This part roofs a plate reader's dark 60 °C chamber and carries 60 N of optics; positions are from the instrument's centre, x right, y back. Walls 8 mm thick below take M4 screws at x −121/169, y −222/−16/190 and x −76/124, y −234/202, with 4 mm dowels (−121,−166), (169,134); optics take M4 from below at (38.5,−105), (83.5,−105), (51,41), (71,41) and 90 × 114 rectangles about (−112,120), (−6,120), with dowels (42,41), (80,41), (38.5,−120), (83.5,−90). M4 screws enter from above at x ±179, y −110/10/130, and (55,−209), (75,−209), (112,84), (138,84), (−102,−65), (−68,−175), (−42,−65), (−8,−175), (−140,−166), (−160,−74), (−160,31), (−140,−61); M3 posts hang at x −20/142, y −221/61, a NEMA 17 spindle motor at (61,−10); 16 mm barrels slide at (61,−105), (61,−55), M12×1 plugs fit (−3.5,−49), (146.5,−55), a 20 mm duct (−150,−15); 800 yearly.

One flat plate can take every neighbour, so I laser-cut it from 6 mm aluminium 6061 and then drill, tap and ream it in a jig. Black anodising keeps down stray light.

Six millimetres gives the M4 threads 1.5 diameters. It is stiff enough too: 60 N spread over the 290 × 436 mm between the walls' centrelines sags it about 0.02 mm.

The plate is 370 mm wide, which leaves 6 mm outside the outermost screws at x = ±179. Its front edge is flush with the front wall.

M4 screws that enter a neighbour get 4.5 mm clearance holes, and dowels locate the side walls, focus column and cube holder. Wall dowels have reamed 4.03 mm holes; those of the optics have 4.1. The barrels pass 17 mm holes, so they never touch the plate while they slide.

CAD program (FreeCAD, mm):

```python
"""Deck."""

import FreeCAD as App
import Part
from FreeCAD import Vector

WIDTH = 390
PORT_X = -3.5
PORT_Y = -49
SHELL_SCREW_YS = (-130, 150)
PLATE_T = 6
BAR_T = 8
LEFT, RIGHT, FORE, AFT = -117, 165, -230, 198  # inside of the chamber
BACK_EDGE = 215
MID_X, MID_Y = (LEFT + RIGHT) / 2, (FORE + AFT) / 2
SIDE_HOLES, END_HOLES = (-206, 0, 206), (-100, 100)
WALL_HOLES = [(x, MID_Y + s) for x in (LEFT - BAR_T / 2, RIGHT + BAR_T / 2) for s in SIDE_HOLES] + [(MID_X + s, y) for y in (FORE - BAR_T / 2, AFT + BAR_T / 2) for s in END_HOLES]
DOWEL = 4
DOWEL_ALONG = 150
WALL_DOWELS = [(LEFT - BAR_T / 2, MID_Y - DOWEL_ALONG), (RIGHT + BAR_T / 2, MID_Y + DOWEL_ALONG)]  # they line the deck up with the base plate
DUCT, DUCT_D = (-150, -15), 20  # holes for the bottom head's fibres
HEAD_X, FILTER_Y, MONO_Y = 61, -105, -55  # the two optical axes
PARK_Y = (FILTER_Y + MONO_Y) / 2  # middle of the nest as drawn
SCAN_X = 38
Y_IN = 80
RAIL_H = 13
LOCK_HOLE = (47.5, -55)
LOCK = (HEAD_X + SCAN_X + LOCK_HOLE[0], PARK_Y + Y_IN + LOCK_HOLE[1])  # over the carrier's hole, with the stage at its rear and right stops
HEAT_HOLES = [(x, y) for x in (-81, 81) for y in (-141, 141)]
BARREL_D = 16
FERRULE = 12
FLANGE_PITCH = 26
SCREW_Y = -10
ARM_BACK = 22
COLUMN_Y = ARM_BACK + RAIL_H
COLUMN_T = 12
COLUMN_PITCH = 20
COLUMN_DOWELS = 38
HOLDER_PITCH = 45
HOLDER_DOWELS = [(s * HOLDER_PITCH / 2, s * 15) for s in (-1, 1)]
MONO_XS = (-112, -6)
MONO_MID = 120
MONO_HOLES = [(x, y) for x in (-45, 45) for y in (-57, 57)]
LAMP_XS, LASER_X, SOURCE_Y = (-85, -25), -150, -120
LAMP_SIZE = (44, 42, 98)
LASER_SIZE = (30, 30, 80)
SELECTOR_SIZE = (30, 20, 80)
REFERENCE_AT = (125, 90)
CATCH_X = 65
CATCH_Y = -232
SLIP = 0.03
CLEAR = {2.5: 2.9, 3: 3.4, 4: 4.5, 5: 5.5}


def frame_at(x, y, turn=0):
    return App.Placement(Vector(x, y, 0), App.Rotation(Vector(0, 0, 1), turn))


def placed(points, frame):
    """Points of a frame, as seen on the deck."""
    moved = [frame.multVec(Vector(x, y, 0)) for x, y in points]
    return [(v.x, v.y) for v in moved]


def square(pitch, x=0, y=0):
    return [(x + a * pitch / 2, y + b * pitch / 2) for a in (-1, 1) for b in (-1, 1)]


def pair(pitch, x=0, y=0):
    return [(x - pitch / 2, y), (x + pitch / 2, y)]


def feet(width, height, length):
    """Screw holes in the foot of a lamp, the laser or the fibre switch."""
    return [(s * (5 - width / 2), s * (length / 2 + 6)) for s in (-1, 1)]


def holes(plate, points, d):
    return plate.cut([Part.makeCylinder(d / 2, PLATE_T, Vector(x, y, -PLATE_T)) for x, y in points])


SIDES = [frame_at(0, sum(SHELL_SCREW_YS) / 2, turn) for turn in (-90, 90)]  # y points out through a side wall
RAIL_FOOT = [(x, WIDTH / 2 - 16) for x in (-120, 0, 120)]
HEADS = [(HEAD_X, FILTER_Y), (HEAD_X, MONO_Y)]
LAMPS = [frame_at(x, SOURCE_Y, turn) for x, turn in zip(LAMP_XS, (0, 180))]
LASER = frame_at(LASER_X, SOURCE_Y, 180)
SELECTOR = frame_at(*DUCT)  # its fourth socket points straight down the duct
SOURCES = [(LAMPS[0], LAMP_SIZE), (LAMPS[1], LAMP_SIZE), (LASER, LASER_SIZE), (SELECTOR, SELECTOR_SIZE)]
REFERENCE = frame_at(*REFERENCE_AT)
REFERENCE_HOLES = pair(FLANGE_PITCH, 0, -6)
DECK_DOWELS = [*pair(COLUMN_DOWELS, HEAD_X, COLUMN_Y + COLUMN_T / 2), *[(HEAD_X + x, FILTER_Y + y) for x, y in HOLDER_DOWELS]]
CATCH = frame_at(CATCH_X, CATCH_Y)
CATCH_FOOT = pair(20, 0, 23)


def chassis_plate(width):
    plate = Part.makeBox(width, BACK_EDGE - FORE + BAR_T, PLATE_T, Vector(-width / 2, FORE - BAR_T, -PLATE_T))
    plate = plate.makeFillet(5, [e for e in plate.Edges if abs(e.Length - PLATE_T) < 0.001])
    plate = holes(plate, WALL_HOLES, CLEAR[4])
    plate = holes(plate, WALL_DOWELS, DOWEL + SLIP)
    plate = holes(plate, [DUCT], DUCT_D)
    plate = holes(plate, [(HEAD_X + x, PARK_Y + y) for x, y in HEAT_HOLES], 3)
    return plate


DECK_SCREWS = [*pair(HOLDER_PITCH, HEAD_X, FILTER_Y), *pair(COLUMN_PITCH, HEAD_X, COLUMN_Y + COLUMN_T / 2), *[(m + x, MONO_MID + y) for m in MONO_XS for x, y in MONO_HOLES]]
BRACKET_SCREWS = [*[p for side in SIDES for p in placed(RAIL_FOOT, side)], *placed(CATCH_FOOT, CATCH)]
SOURCE_SCREWS = [p for frame, size in SOURCES for p in placed(feet(*size), frame)]
REFERENCE_SCREWS = placed(REFERENCE_HOLES, REFERENCE)

deck = chassis_plate(370)
for points, d in ((HEADS, BARREL_D + 1), ([(HEAD_X, SCREW_Y)], 22.2), (square(31, HEAD_X, SCREW_Y), CLEAR[3]), (DECK_SCREWS, CLEAR[4]), (DECK_DOWELS, DOWEL + 0.1),
                  (BRACKET_SCREWS + SOURCE_SCREWS + REFERENCE_SCREWS, 4),
                  ([(PORT_X, PORT_Y), LOCK], FERRULE)):  # sockets for the injectors' tip holder and for the shipping lock
    deck = holes(deck, points, d)

result = deck
Part.show(result)
```
